Between a belt pulley and the bearing on each side of it there is a 2.9 mm gap. The part that fills it also has to keep the belt on the pulley.

Take the pulley's side face as datum. The pulley is 23.1 mm across and 17 mm wide; the belt on it is 15 mm wide, and its back runs at 25.5 mm diameter. The shaft is 12.98 mm thick for the first 1.4 mm, then tapers to 12 mm. At 2.9 mm begins the bearing: its inner ring, 17.1 mm across, turns with the shaft, while everything further out stands still and must not be touched.

The shaft is built up on the bench and then pushed through the 28 mm bearing bore, with this part on it.

Belt thrust is a few newtons. Each slide takes four, so 2,000 a year.

Two jobs give two diameters. A flange beside the pulley guides the belt, and a smaller hub reaches the bearing.

The flange is 27 mm across. That is 0.75 mm higher than the belt's back all round, and still 0.5 mm a side less than the 28 mm bore it must pass. It is 1.2 mm thick, enough for a few newtons, and leaves 1.7 mm of air to the standing outer ring.

The hub is 16 mm across, so it bears on the 17.1 mm inner ring only. The total length is 2.9 mm.

The 13.05 mm bore centres on the shaft's full diameter. Chamfers of 0.3 mm at its ends help it on, and another breaks the flange's edge on the pulley side.

It is turned from 6061 bar, with the flange faced in a second chucking. Nothing fastens it, as pulley and bearing hold it captive.

The part in build123d (millimetres):

```python
"""Pulley spacer. Its flange guides the belt; its hub bears on the inner ring only."""

from build123d import *

EDGE = 0.3
RAIL_W = 45
BEARING_W = 8
CAP_T = 3
PULLEY_W = 17
FLANGE_D, FLANGE_T, SPACER_HUB_D, SPACER_BORE = 27, 1.2, 16, 13.05
END_FLOAT = 0.2  # the caps cannot pinch the bearings
BEARING_OUT = (RAIL_W - END_FLOAT) / 2 - CAP_T
BEARING_IN = BEARING_OUT - BEARING_W
SPACER_T = BEARING_IN - PULLEY_W / 2


def outline(corners):
    """A face from corners (x, y) or (x, y, radius)."""
    points = [c[:2] for c in corners]
    if sum(a[0] * b[1] - a[1] * b[0] for a, b in zip(points, points[1:] + points[:1])) < 0:
        points.reverse()
    with BuildSketch() as sketch:
        Polygon(*points, align=None)
        for x, y, radius in (c for c in corners if len(c) == 3):
            fillet(sketch.vertices().sort_by_distance((x, y, 0))[0], radius)
    return sketch.sketch


def turned(corners):
    """The half section (radius, z) of a round piece, ready to revolve about Z."""
    return Plane.XZ * outline(corners)


bore = SPACER_BORE / 2
section = turned([(bore + EDGE, 0), (FLANGE_D / 2 - EDGE, 0), (FLANGE_D / 2, EDGE), (FLANGE_D / 2, FLANGE_T), (SPACER_HUB_D / 2, FLANGE_T, 0.5),
                  (SPACER_HUB_D / 2, SPACER_T), (bore + EDGE, SPACER_T), (bore, SPACER_T - EDGE), (bore, EDGE)])
with BuildPart() as spacer:
    revolve(section, Axis.Z)

result = spacer.part
```
